Grit on a hydraulic coupler ends up in the ram. This part covers the coupler at the end of a hand pump's hose and must stay with the hose when taken off.

Positions are from the coupler's rear face; minus is towards the hose.
- 0 to 17 mm: hexagon, 20 mm across flats.
- 20 to 36 mm: M18 × 1.5 male thread.
- 36 to 50 mm: nose, 10 mm across, with a valve ball standing out to 50.7 mm. The ball must not be pressed.
- From −10.5 to −45.5 mm: a round ferrule, 19.5 mm across.
- Pulled off and pushed on by hand, with gloves, many times a day.
- Fitted after the coupler is on the hose.
- Oil, wet and knocks; 4,000 a year.

Cap, strap and ring are one LDPE moulding, so there is nothing to assemble and the strap can flex. The strap is 5 × 1.5 mm and moulded in its loop, in the plane where the mould parts.

The cap covers 12 mm of the thread and the whole nose. It would be hard to pull off if it gripped the thread all round, so its bore clears the thread and three narrow ribs do the holding. They reach up to about 0.15 mm inside the thread's outer diameter. The pull is estimated at 25 N and has to be tested. The ribs taper towards the mouth, so the cap starts easily.

The nose has slight play, and the end wall stays 1.8 mm clear of the valve ball.

The ring's bore is 21.5 mm. It stretches over the hexagon's corners, about 23 mm across, and then hangs loosely on the 19.5 mm ferrule.

The part in FreeCAD (millimetres):

```python
"""Dust cap."""

import math

import FreeCAD as App
import Part
from FreeCAD import Vector

FERRULE_D = 19.5
COUPLER_THREAD = (18, 1.5)
COUPLER_NOSE_AT = 36
COUPLER_NOSE_D = 10
DUST_AT, DUST_WALL, DUST_L, STRAP_T, STRAP_W = 24, 1.5, 30, 1.5, 5
RING_D, RING_BORE, RING_AT = 27, 21.5, -13  # the tether's ring springs over the coupler's hexagon, and hangs on the ferrule
DUST_STEP = COUPLER_NOSE_AT + 0.5
DUST_R = COUPLER_THREAD[0] / 2 + 0.2
DUST_INSIDE = [(DUST_R, DUST_AT), (DUST_R - 0.11, DUST_STEP, 0.5), (COUPLER_NOSE_D / 2 + 0.2, DUST_STEP + 1), (COUPLER_NOSE_D / 2 + 0.06, DUST_AT + DUST_L - DUST_WALL, 0.5)]
DUST_RIBS, DUST_RIB_R = 3, DUST_R + 0.3  # only these narrow ribs grip the thread, with about 25 N
DUST_RIB_FORM = [(0.2, DUST_AT + 0.3), (0.55, DUST_AT + 1.5), (0.66, DUST_STEP + 0.5)]
RING = ((FERRULE_D - RING_BORE) / 2, 0, RING_AT)


def sketch(points):
    """A polygon; a corner with a third number is rounded to that radius."""
    outline = [Vector(p[0], 0, p[1]) for p in points]
    corners = []
    for i, (point, corner) in enumerate(zip(points, outline)):
        if len(point) == 2:
            corners.append((corner,))
            continue
        radius = point[2]
        back = (outline[i - 1] - corner).normalize()
        ahead = (outline[(i + 1) % len(outline)] - corner).normalize()
        half = back.getAngle(ahead) / 2
        length = radius / math.tan(half)
        middle = (back + ahead).normalize() * (radius / math.sin(half) - radius)
        corners.append((corner + back * length, corner + middle, corner + ahead * length))
    edges = []
    for last, here in zip(corners[-1:] + corners[:-1], corners):
        edges.append(Part.LineSegment(last[-1], here[0]).toShape())
        if len(here) == 3:
            edges.append(Part.Arc(*here).toShape())
    return Part.Face(Part.Wire(edges))


def spin(form, origin=(0, 0, 0)):
    """Revolves an outline about the vertical through the origin, closed along that axis."""
    ends = [(0, z) for r, z, *_ in (form[-1], form[0]) if r]
    return sketch(form + ends).revolve(Vector(0, 0, 0), Vector(0, 0, 1), 360).translated(Vector(*origin))


r = COUPLER_THREAD[0] / 2 + DUST_WALL
cap = spin([(r, DUST_AT), (r, DUST_STEP + DUST_WALL, 0.8), (COUPLER_NOSE_D / 2 + 1.35, DUST_STEP + DUST_WALL + 1, 0.6), (COUPLER_NOSE_D / 2 + 1.2, DUST_AT + DUST_L, 0.8), (0, DUST_AT + DUST_L)])
ring = spin([(0, -1), (RING_D / 2, 0.2), (RING_D / 2, DUST_WALL - 0.2), (0, DUST_WALL + 1)], RING)

# the tether is moulded in its loop
start = (r - 0.8, DUST_AT + 2.5)
curve = Part.BSplineCurve()
curve.interpolate([Vector(x, 0, z) for x, z in [start, (30, 27.5), (38, 19), (36, 9), (23, -3), (RING[0] + RING_D / 2 - 1.2, RING_AT + 0.8)]])
loop = curve.toShape()
across = Vector(0, STRAP_W / 2, 0)
up = loop.tangentAt(loop.FirstParameter).cross(Vector(0, 1, 0)) * (STRAP_T / 2)
middle = Vector(start[0], 0, start[1])
section = Part.makePolygon([middle - across - up, middle + across - up, middle + across + up, middle - across + up, middle - across - up])
strap = Part.Wire([loop]).makePipeShell([section], True, False)

rib = spin(DUST_RIB_FORM).translated(Vector(DUST_RIB_R, 0, 0))
ribs = [rib.rotated(Vector(0, 0, 0), Vector(0, 0, 1), 360 * i / DUST_RIBS) for i in range(DUST_RIBS)]
ring_bore = Part.makeCylinder(RING_BORE / 2, DUST_WALL + 4, Vector(RING[0], 0, RING_AT - 2))

result = cap.fuse(ring).fuse(strap).cut(spin(DUST_INSIDE)).fuse(ribs).cut(ring_bore).removeSplitter()
Part.show(result)
```
